Hinge pin wanted for a miniature finger in culture medium, 37 °C, with no lubricant but the medium.

The fork has two eyes, each 0.7 deep, with inner faces 2.8 apart and outer faces 4.2 apart. The finger's hub, 2.5 long, turns between them. All bores are 0.4. The front eye has a 90° countersink opening to 0.7. The pin goes in from the front, stays fixed in the fork, and must not stand out at either end, because a camera watches the joint from there.

The hub presses on it with up to 14 mN and swings 85° each way, some 1,000 times to each side. The muscles that drive it are weak: friction may take no more than 1 µN·m. Nothing may leach or corrode. Yearly need: 30.

Friction decides this pin, not strength. At a coefficient of 0.3 and the bore's 0.2 mm radius, 14 mN costs 0.84 µN·m, inside the limit.

A 0.3 mm shank leaves 0.1 of play in the bore. A printed pin standing 0.05 proud all round would use up all of it, so the pin is turned, from acrylic rod. Acrylic does not corrode in saline. The tip has play in the rear eye, so the bending is reckoned as if the bonded head alone held the pin: 14 mN at mid-hub, 1.9 mm from the foot of the cone, gives 10 MPa on a 0.3 mm round. That is small beside the 70 MPa or so at which acrylic breaks.

The conical head, 0.7 across, stops in the countersink and is bonded there, away from the hub. The length of 4.2 ends flush with the rear eye, and a 0.05 chamfer on the tip finds the bores. One chucking makes it, tip outward, parted off at the head.

CAD program (FreeCAD, mm):

```python
"""Pivot pin. Its sunk head stops in the front eye and is bonded there, away from the hub, which runs on the shank."""

import FreeCAD as App
import Part
from FreeCAD import Vector

DEPTH = 4.2
LEAD_IN = 0.05
PIVOT_D = 0.3
PIVOT_HEAD = 0.7

shank, head = PIVOT_D / 2, PIVOT_HEAD / 2
sink = head - shank

tip = Part.makeCone(shank - LEAD_IN, shank, LEAD_IN, Vector(0, 0, -DEPTH))
body = Part.makeCylinder(shank, DEPTH - LEAD_IN - sink, Vector(0, 0, LEAD_IN - DEPTH))
sunk_head = Part.makeCone(shank, head, sink, Vector(0, 0, -sink))
pin = body.multiFuse([tip, sunk_head]).removeSplitter()

result = pin
Part.show(result)
```
